The back of a robot's control console must open for work on the wiring, by one person who has no spare hand. This part closes it. The cabinet is 720 mm high, and its side sheets, 3 mm thick and 534 mm apart, stand 4 mm above the roof and end flush with the rear face. The mesh of the robot's guard stands 100 mm behind that face. Two M5 studs stand 10 mm up from the roof, 18 mm in from the rear face and 200 mm either side of the middle. The rear edges have 3.3 mm pilot holes for 4.2 mm tapping screws at the same ±200 mm, 18 mm from top and bottom. Cement dust settles on everything. One goes on each of 12 consoles a year.

The cover should stay up by itself while its screws go in or out. A lip at the top therefore lies on the roof and drops over the two studs. Its 6.6 mm holes give M5 studs play enough to find them blind. Lifting it 10 mm frees it. But the 100 mm between the rear face and the mesh is no room to work on the wiring. The designer of the console's foot is therefore asked to anchor it 600 mm further from the guard, which leaves 700 mm behind it. Until it is moved, nobody can work through this opening.

It is 2 mm DC01, laser-cut, bent twice and powder coated, and weighs about 6.5 kg. The lip is 532 mm wide, so it fits between the raised side sheets with 1 mm on each side. A back just as narrow would leave a 1 mm slot down each side, where dust gets in. From 5 mm below the roof down the sheet is therefore 540 mm wide, and covers the edges of the side sheets. Above that, the roof's own turned-down rear edge keeps the dust out. The lip reaches 30 mm forward and covers the seam between roof and back, where dust would fall in.

At the bottom the sheet turns outward by about 20 mm. This is the grip to lift it by, and it stiffens the lower edge. Four 5.5 mm holes lie over the cabinet's pilot holes. Holes of 4.5 mm would give the 4.2 mm screws only 0.15 mm of play each way. That is less than bending and welding can stray between rows 684 mm apart. At 5.5 mm the play is 0.65 mm each way, and the 8 mm screw heads still cover the holes.

CAD program (CadQuery, mm):

```python
"""Console cover. A lip at the top lies on the roof; the one at the bottom is a grip to lift it by.

z = 0 is the shop floor and x = 0 the cabinet's middle; its roof is z = 1400, its rear face y = 160.
"""

import cadquery as cq

CLEAR = {3: 3.4, 5: 5.5, 6: 6.6, 8: 9, 10: 11, 12: 13.5, 16: 17.5, 20: 22}  # clearance holes, ISO 273 medium
COVER_CLEAR = 5.5  # for 4.2 mm tapping screws: bending and welding can stray between their rows


def grid(across, along, x=0, y=0):
    """The four corners of a rectangular hole pattern."""
    return [(x + i * across / 2, y + j * along / 2) for i in (-1, 1) for j in (-1, 1)]


def row(count, pitch):
    """Evenly spaced places about zero."""
    return [(k - (count - 1) / 2) * pitch for k in range(count)]


CONSOLE_W = 534
CONSOLE_SIDE_T = 3
CONSOLE_T = 2
CONSOLE_LIP = 30
CONSOLE_BOTTOM, CONSOLE_TOP, CONSOLE_BACK = 680, 1400, 160
COVER_SCREWS = grid(400, CONSOLE_TOP - CONSOLE_BOTTOM - 36)
# The lip fits between the side sheets; from LIP_STEP below the roof down, the back covers their edges
COVER_W, LIP_W, LIP_STEP = CONSOLE_W + 2 * CONSOLE_SIDE_T, CONSOLE_W - 2, 5
COVER_GRIP, COVER_STUDS = 20, [(x, CONSOLE_BACK - 18) for x in row(2, 400)]  # its top lip hangs on two studs in the roof

back = CONSOLE_BACK + CONSOLE_T / 2
lip_end, grip_end = back - CONSOLE_LIP, back + COVER_GRIP
inner, outer = CONSOLE_T, 2 * CONSOLE_T  # bend radii

# Folded sheet, seen from the side
part = (
    cq.Workplane("YZ")
    .moveTo(lip_end, CONSOLE_TOP + CONSOLE_T)
    .lineTo(CONSOLE_BACK + CONSOLE_T - outer, CONSOLE_TOP + CONSOLE_T)
    .tangentArcPoint((outer, -outer))
    .lineTo(CONSOLE_BACK + CONSOLE_T, CONSOLE_BOTTOM + CONSOLE_T + inner)
    .tangentArcPoint((inner, -inner))
    .lineTo(grip_end, CONSOLE_BOTTOM + CONSOLE_T)
    .lineTo(grip_end, CONSOLE_BOTTOM)
    .lineTo(CONSOLE_BACK + outer, CONSOLE_BOTTOM)
    .tangentArcPoint((-outer, outer))
    .lineTo(CONSOLE_BACK, CONSOLE_TOP - inner)
    .tangentArcPoint((-inner, inner))
    .lineTo(lip_end, CONSOLE_TOP)
    .close()
    .extrude(COVER_W / 2, both=True)
)

# Narrower lip
part = part.cut(
    cq.Workplane("XY", origin=(0, CONSOLE_BACK, CONSOLE_TOP))
    .pushPoints([(s * COVER_W / 2, 0) for s in (-1, 1)])
    .box(COVER_W - LIP_W, 2 * CONSOLE_LIP, 2 * LIP_STEP)
)

# Screw holes in the back
part = part.cut(
    cq.Workplane("XZ", origin=(0, CONSOLE_BACK + CONSOLE_T, (CONSOLE_TOP + CONSOLE_BOTTOM) / 2))
    .pushPoints(COVER_SCREWS)
    .circle(COVER_CLEAR / 2)
    .extrude(CONSOLE_T)
)

# Stud holes in the top lip
part = part.cut(
    cq.Workplane("XY", origin=(0, 0, CONSOLE_TOP))
    .pushPoints(COVER_STUDS)
    .circle(CLEAR[6] / 2)
    .extrude(CONSOLE_T)
)

result = part
```
